Three small gear motors in a robot cleaner stand upright, and each hangs by its face from a part like this on two chassis posts; two of them drive lead screws and load it with up to 30 N along the shaft. From the shaft's axis, the motor's face has a centring boss 4 mm across and 0.8 mm high and M1.6 threads 4.5 mm to each side, which a 3 mm long screw may enter by 1.5 mm at most. The posts take 2.9 mm screws, 11.5 mm from the axis and 4 mm to each side of the line that runs square to the motor's screws. A sliding bush passes 8.2 mm from that line, the air is dry and dusty, and 900,000 pieces are needed a year.

Sheet steel, pierced and blanked in a progressive die, suits a flat part in this number, and a galvanised coating is enough indoors. The thickness follows from the motor: a 3 mm screw through 1.5 mm of sheet enters the gearbox by exactly the 1.5 mm allowed. That holds at nominal size only: the screw may be 0.2 mm too long and the sheet 0.1 mm too thin, and the tip would then enter by 1.8 mm, 0.3 mm too deep. Each motor screw therefore has a 0.4 mm washer under its head, 4 mm across, and the sheet stays at 1.5 mm. A washer may be 0.05 mm too thin, so one of 0.3 mm could still let the tip in 0.05 mm too deep; with 0.4 mm it enters by 1.45 mm at most. With all three sizes off the other way, 0.75 mm of thread still holds, two turns for 15 N on each screw.

That thickness also carries the load. At 30 N on an 11.5 mm lever the line through the post holes sees 345 N mm on 9.6 mm of remaining width, or 96 MPa, which mild sheet stands. The plate is 16 mm wide, just inside the bush's 8.2 mm.

The middle hole is 4.2 mm, so the boss centres the motor. The 1.8 mm screw holes leave webs of 1.5 mm beside it, as wide as the sheet is thick, so they don't tear in piercing. The post holes are 3.2 mm, and the corners have 2 mm radii.

CAD program (build123d, mm):

```python
"""Motor plate. Carries an N20 gear motor by its face."""

from build123d import *

O = (0, 0)
DRAFT = 0.6
BIG, SMALL = 2.9, 2.2  # thread-forming screws, ISO 7049
CLEAR = {BIG: 3.2, SMALL: 2.5}
MICRO_HOLES = 4.5
PLATE_T, PLATE_FEET = 1.5, [(11.5, -4), (11.5, 4)]


def disc(r, at=O):
    return Sketch([Face(Wire.make_circle(r, Plane((*at, 0))))])


def discs(r, places):
    return Sketch([disc(r, at).face() for at in places])


def outline(*corners):
    """A polygon; a third number rounds that corner."""
    if sum(a[0] * b[1] - a[1] * b[0] for a, b in zip(corners, corners[1:] + corners[:1])) < 0:
        corners = corners[::-1]
    face = Face(Wire.make_polygon([(c[0], c[1], 0) for c in corners]))
    for c in corners:
        if len(c) > 2 and c[2]:
            face = face.fillet_2d(c[2], [face.vertices().sort_by_distance((c[0], c[1], 0))[0]])
    return Sketch([face])


def rect(x0, x1, y0, y1, r=0):
    return outline((x0, y0, r), (x1, y0, r), (x1, y1, r), (x0, y1, r))


def prism(sketch, z0, z1, lean=DRAFT, on=Plane.XY):
    """The sketch, true at z0, drawn to z1 with its sides leaning in."""
    solids = extrude(Pos(0, 0, z0) * sketch, abs(z1 - z0), dir=(0, 0, z1 - z0), clean=False, mode=Mode.PRIVATE).solids()
    if lean:
        neutral = Plane((0, 0, z0), z_dir=(0, 0, z1 - z0))
        solids = [s.draft([f for f in s.faces() if abs(f.normal_at().Z) < 0.5], neutral, lean) for s in solids]
    return Part([on * s for s in solids])


def plate(sketch, z0, z1, on=Plane.XY):
    add(prism(sketch, z0, z1, 0, on))


def pocket(sketch, mouth, floor, lean=DRAFT, on=Plane.XY):
    add(prism(sketch, mouth, floor, lean, on), mode=Mode.SUBTRACT)


def cut(sketch, z0, z1, on=Plane.XY):
    pocket(sketch, z0, z1, 0, on)


def holes(d, places, z0, z1, on=Plane.XY):
    cut(discs(d / 2, places), z0, z1, on)


with BuildPart() as part:
    plate(rect(-6, 15.5, -8, 8, 2), 0, PLATE_T)
    holes(4.2, [O], 0, PLATE_T)
    holes(1.8, [(0, -MICRO_HOLES), (0, MICRO_HOLES)], 0, PLATE_T)  # each screw has a 0.4 washer under its head
    holes(CLEAR[BIG], PLATE_FEET, 0, PLATE_T)

result = part.part
```
